The moving end of an energy chain has to ride up and down with a lift truck. Design the link between the two.
- Truck: a plate 15 mm thick, with two M6 threads in its vertical edge, 22.5 mm above and below the datum and in the middle of the thickness.
- Chain: its end bracket is 75 mm high and 70 mm wide, and lies flat in the plane of that edge, with its middle 125.5 mm out from those threads, square to the truck's face. It has two holes for M5 screws, 22.5 mm above and below the datum, in a wall 3 mm thick.
- Load: up to 40 N of chain and cables, hanging. The truck also moves sideways and may brake at 4.5 m/s2.
- The M5 screws can be reached from the chain's side only.
- Twenty a year.

Both neighbours offer flat faces in the same plane, so a straight flat plate joins them without a bend. It is 160.5 mm long and 75 mm high, as high as the chain's bracket, and 5 mm thick.

Hung on edge, it hardly feels the 40 N. Braking is the weaker direction: 4 kg x 4.5 = 18 N, acting 118 mm beyond the truck's face, gives about 7 MPa.

The thickness follows from the screws. Since the M5 screws can be reached from one side only, their threads are in the plate itself, and 5 mm gives one full diameter of thread. At the truck end, two 6.6 mm holes take M6 screws, and the plate runs 3 mm past the truck's thickness. Stainless 304 holds small threads well and needs no finish. Laser cutting and two tapped holes complete it.

The model, in CadQuery:

```python
"""Lift chain arm, drawn lying flat: x runs out from the truck's threads, y is the height from the datum, and the face at z = 0 lies against truck and chain."""

import cadquery as cq

CLEARANCE = {5: 5.5, 6: 6.6, 8: 9, 10: 11, 12: 13.5, 16: 17.5}

LUG_T = 5
SLOT_Y = 22.5
ROLLER_OUT = 38
TRUCK_T = 15
CORES = [SLOT_Y, -SLOT_Y]
COLUMN_Y = 755
LIFT_TRUCK_Y = COLUMN_Y - ROLLER_OUT - TRUCK_T
CHAIN_END = 75
Z_CHAIN_Y = -835
Z_ARM = [(-TRUCK_T / 2 - 3, -CHAIN_END / 2), (150, -CHAIN_END / 2), (150, CHAIN_END / 2), (-TRUCK_T / 2 - 3, CHAIN_END / 2)]
Z_ARM_HOLES = [(0, y) for y in CORES]
Z_ARM_THREADS = [(-Z_CHAIN_Y - LIFT_TRUCK_Y - TRUCK_T / 2, y) for y in CORES]


# Threads are plain, at their major diameter.
result = (
    cq.Workplane("XY")
    .polyline(Z_ARM)
    .close()
    .extrude(LUG_T)
    .faces(">Z")
    .workplane(origin=(0, 0, LUG_T))
    .pushPoints(Z_ARM_HOLES)
    .hole(CLEARANCE[6])
    .pushPoints(Z_ARM_THREADS)
    .hole(5)
)
```
